The motor shaft of a robot joint also drives the first planetary stage. It turns at 3,500 rpm and carries 0.83 N m at peak.

Along z from its rear end, it meets:
- a sensor hub with a 3 mm bore, pressed on up to z 2.7
- a ball bearing, 4 mm bore, z 3.7 to 7.7
- the rotor's steel hub, 5 mm bore, z 10.2 to 15.1
- a ball bearing, 6 mm bore, z 15.1 to 20.1
- three planets on a 10.8 mm radius, z 22.1 to 25.1, with 24 teeth, module 0.6, 20° and a profile shift of -0.3

Another rotating part starts at z 25.35, so stay clear of it. Hub and bearings are all fitted from the rear. The gear end runs in grease. Plan for 1,000 a year.

A separate pinion would need its own joint on a shaft this thin, so the teeth are cut on the shaft itself. The centre distance and module leave 12 teeth. So few would be undercut without a profile shift of at least 0.298; +0.3 cures that and matches the planets' -0.3.

The seats grow from the rear: 3.02, 4.005, 5.03 and 6.005 mm. Each part slides over the smaller ones and meets its own press fit. The tooth ends form the front bearing's shoulder. The tooth root is 6.06 mm, just above the bearing seat, so the hob can run out over it.

At the 5 mm seat the shear stress is 16 x 830 / (π x 5³) = 34 MPa, so the bearings set the diameters, not strength. The teeth need a hard skin: 16MnCr5 is turned, hobbed, case-hardened and then ground on every seat. The end at z 25.05 leaves 0.3 mm of air.

CAD program (CadQuery, mm):

```python
"""Sun shaft."""

from math import acos, cos, degrees, pi, radians, sin, tan
import cadquery as cq

LEAD_IN = 0.3
EDGE = 0.2
BEARING_PRESS = 0.005  # k5
REAR_BEARING, REAR_BEARING_AT = (4, 9, 4, 5.6), 18  # 684 ZZ, against the shoulder of an H7 seat: bore, outside, width, inner ring
FRONT_BEARING, FRONT_BEARING_AT = (6, 13, 5, 8.2), 29.4  # 686 2RS, sliding in an H7 seat on the wave spring; it keeps the grease from the motor
HUB_BORE = 5
HUB_PRESS = 0.03
TAIL_D, TAIL_PRESS, TAIL_AT, TAIL_SHOULDER_AT = 3, 0.02, 14.3, 17
MODULE, PRESSURE_ANGLE, SHIFT, BACKLASH = 0.6, 20, 0.3, 0.015  # every tooth is thinned so: with the planet bearings' play, 14 arc minutes at the output
SUN_TEETH = 12
SUN_TIP_D = MODULE * (SUN_TEETH + 2 + 2 * SHIFT)
RING_AT = 36.4
FIRST_FACE = 3
RUNNING_GAP = 0.25
FIRST_PLANET_AT = RING_AT
CARRIER_AT = FIRST_PLANET_AT + FIRST_FACE + RUNNING_GAP
SUN_GAP = 0.3


def polar(radius, angle):
    return radius * cos(radians(angle)), radius * sin(radians(angle))


def half_section(outside):
    """Points of the section that is revolved about Z to give a turned piece, with the chamfers cut in."""
    loop = [(0, outside[0][1]), *outside, (0, outside[-1][1])]
    points = [loop[0]]
    for before, (d, z, *chamfer), after in zip(loop, loop[1:], loop[2:]):
        corner = cq.Vector(d / 2, z)
        ways = [(cq.Vector(n[0] / 2, n[1]) - corner).normalized() for n in (before, after)]
        ends = [corner + way * chamfer[0] for way in ways] if chamfer else [corner]
        points += [(end.x, end.y) for end in ends]
    return points + [loop[-1]]


def flank(module, teeth, shift, thinning, root_d, tip_d):
    """(radius, half angle) up one flank of an involute tooth."""
    alpha, pitch_r = radians(PRESSURE_ANGLE), module * teeth / 2
    base_r = pitch_r * cos(alpha)
    at_base = (module * (pi / 2 + 2 * shift * tan(alpha)) - thinning) / (2 * pitch_r) + tan(alpha) - alpha
    start = max(root_d / 2, base_r)
    radii = [start + (tip_d / 2 - start) * f for f in (0, 0.1, 0.3, 0.6, 1)]
    return [(r, degrees(at_base - tan(acos(base_r / r)) + acos(base_r / r))) for r in radii]


BRACKET_END = REAR_BEARING_AT + REAR_BEARING[2]
SUN_FROM = FRONT_BEARING_AT + FRONT_BEARING[2] - TAIL_AT
SUN_SHAFT_L = CARRIER_AT - SUN_GAP - TAIL_AT
REAR_JOURNAL_D, FRONT_JOURNAL_D = REAR_BEARING[0] + BEARING_PRESS, FRONT_BEARING[0] + BEARING_PRESS
SUN_SHAFT = [
    (TAIL_D + TAIL_PRESS, 0, LEAD_IN), (TAIL_D + TAIL_PRESS, TAIL_SHOULDER_AT - TAIL_AT),
    (REAR_JOURNAL_D, TAIL_SHOULDER_AT - TAIL_AT, 0.1), (REAR_JOURNAL_D, BRACKET_END - TAIL_AT),
    (HUB_BORE + HUB_PRESS, BRACKET_END - TAIL_AT, EDGE), (HUB_BORE + HUB_PRESS, FRONT_BEARING_AT - TAIL_AT),
    (FRONT_JOURNAL_D, FRONT_BEARING_AT - TAIL_AT, EDGE), (FRONT_JOURNAL_D, SUN_FROM),
    (SUN_TIP_D, SUN_FROM, 0.5), (SUN_TIP_D, SUN_SHAFT_L, EDGE),
]


def tooth_gaps(module, teeth, shift, thinning, start, length):
    """What the hob takes from a blank, from z = start; a tooth is on X."""
    root_d = module * (teeth - 2.5 + 2 * shift)
    over_d = module * (teeth + 2.1 + 2 * shift)
    side, step = flank(module, teeth, shift, thinning, root_d, over_d), 360 / teeth
    foot_r, foot = side[0]
    gaps = (
        cq.Workplane("XY", origin=(0, 0, start))
        .circle(over_d / 2 + module)
        .moveTo(*polar(root_d / 2, -foot))
    )
    for a in (i * step for i in range(teeth)):
        gaps = (
            gaps.lineTo(*polar(foot_r, a - foot))
            .spline([polar(r, a - half) for r, half in side[1:]], includeCurrent=True)
            .threePointArc(polar(over_d / 2, a), polar(over_d / 2, a + side[-1][1]))
            .spline([polar(r, a + half) for r, half in side[-2::-1]], includeCurrent=True)
            .lineTo(*polar(root_d / 2, a + foot))
            .threePointArc(polar(root_d / 2, a + step / 2), polar(root_d / 2, a + step - foot))
        )
    return gaps.close().extrude(length)


shaft = (
    cq.Workplane("XZ")
    .polyline(half_section(SUN_SHAFT))
    .close()
    .revolve(360, (0, 0, 0), (0, 1, 0))
    .cut(tooth_gaps(MODULE, SUN_TEETH, SHIFT, BACKLASH, SUN_FROM, SUN_SHAFT_L - SUN_FROM))
)

result = shaft
```
